- One a year, for a tethered swimming robot: it holds the 6 mm data cable where it enters the hull, so that a pull never reaches the plug.
- The cable runs vertically in a half-round groove, 3.1 mm deep, in a flat face 26 mm wide.
- Two M3 threads enter that face, 8 mm either side of the cable.
- Load: tugs from the poolside. The eight cores inside must not be crushed.
- It stands in fresh water and is fitted by hand through a hatch.

The clamp must grip a soft cable without cutting it, so I set the squeeze by shape and not by how hard someone turns the screws. The groove on my side is 1.9 deep. With the 3.1 opposite, the 6 mm cable is left 5.0, so it is pressed by 1.0 when the clamp lands on its face.

A block of 26 × 8 × 6 covers the seat's width and leaves 4.1 of material behind the groove. Two holes of 3.4 take the screws.

It is a small single piece in water, so I print it in PLA. It is solid, which leaves no infill to soak up water or yield under the screw heads. It lies on its back with the groove upward and needs no supports.

CAD program (CadQuery, mm):

```python
"""Tether clamp. Squeezes the tether against the chassis, so that no pull reaches its plug.

z = 0 is the face that lands on the seat, and y runs along the cable, which is vertical in the hull.
The groove opens downward here: turn the part over to print it.
"""

import cadquery as cq

M3_CLEAR = 3.4
TETHER_D = 6
ANCHOR_W = 26
ANCHOR_H = 8
ANCHOR_PITCH = 16
SADDLE_SQUEEZE = 1.1
SADDLE_T = 6

tether = (
    cq.Workplane("XZ", origin=(0, 0, -SADDLE_SQUEEZE))
    .circle(TETHER_D / 2)
    .extrude(ANCHOR_H, both=True)
)

clamp = (
    cq.Workplane("XY")
    .box(ANCHOR_W, ANCHOR_H, SADDLE_T, centered=(True, True, False))
    .edges("|Z")
    .fillet(2)
    .faces(">Z")
    .workplane(origin=(0, 0, SADDLE_T))
    .rarray(ANCHOR_PITCH, 1, 2, 1)
    .hole(M3_CLEAR)
    .cut(tether)
)

result = clamp
```
